Two horizontal beams carry a forklift's traversing head. At the left end a post joins them and holds the rubber buffer that ends the stroke. Yearly need: 120.

Datum: the beams' rear face, the lower beam's top, and the beams' left end.
- Upper beam: underside at 512 mm.
- A rail 25 mm deep and 35 mm high lies on the lower beam, flush with its rear face.
- A gear rack hangs 5 to 40 mm below the upper beam, 66 to 101 mm forward, almost to the end.
- At a height of 15 to 67 mm, a head roller comes within 21 mm of the end, everywhere forward of 94 mm.
- An energy chain's bend comes within 30 mm of the end.
- Buffer: 30 mm in diameter, M8 stud 16 mm long, axis 60 mm forward and 425 mm up. It takes up to 7 kN along the beams.

The buffer's push bends the post along the beams, so thickness matters more than width. S355 plate 25 mm thick just fits: the energy chain's bend stops 30 mm from the beam ends. The post is laser-cut and welded at top and bottom.

With its ends taken as hinged, 7 kN at 425 mm of a 512 mm span gives 0.51 kN m. The section there is 82 mm wide, 74 without the M8 hole, and sees 66 MPa.

The outline follows the neighbours. A notch of 25 x 35 mm sits over the rail on the lower beam. The front edge stands at 82 mm, which leaves 12 mm to the passing roller and seats the whole buffer. Above the buffer it steps back to 60 mm, 6 mm clear of the rack. The M8 hole is tapped through for the buffer's stud, so no nut is needed.

CAD program (FreeCAD, mm):

```python
"""End post, drawn lying flat: x runs to the rear, y up, and z toward the beams' left end.

The beams' rear face is x = -180, the lower beam's top y = 1095, and the beams' left end z = 25; the buffer sits on the face z = 0.
"""

import FreeCAD as App
import Part
from FreeCAD import Vector

BEAM_Y = (-295, -180)
LOW_BEAM_Z = (1060, 1095)
HIGH_BEAM_Z = (1607, 1632)
LIP_W = 25
BACK_RAIL_H = 35
END_POST_T = 25
BUFFER_AT = (-240, 1520)


def outline(*corners):
    """A polygon face in the XY plane."""
    points = [Vector(x, y, 0) for x, y in corners]
    return Part.Face(Part.makePolygon(points + points[:1]))


WING_Z = (LOW_BEAM_Z[1] + BACK_RAIL_H, HIGH_BEAM_Z[0])

plate = outline((-262, LOW_BEAM_Z[1]), (BEAM_Y[1] - LIP_W, LOW_BEAM_Z[1]), (BEAM_Y[1] - LIP_W, WING_Z[0]), (BEAM_Y[1], WING_Z[0]), (BEAM_Y[1], WING_Z[1]),
                (-240, WING_Z[1]), (-240, 1560), (-262, 1540)).extrude(Vector(0, 0, END_POST_T))
plate = plate.cut(Part.makeCylinder(8 / 2, END_POST_T, Vector(*BUFFER_AT, 0)))

result = plate
Part.show(result)
```
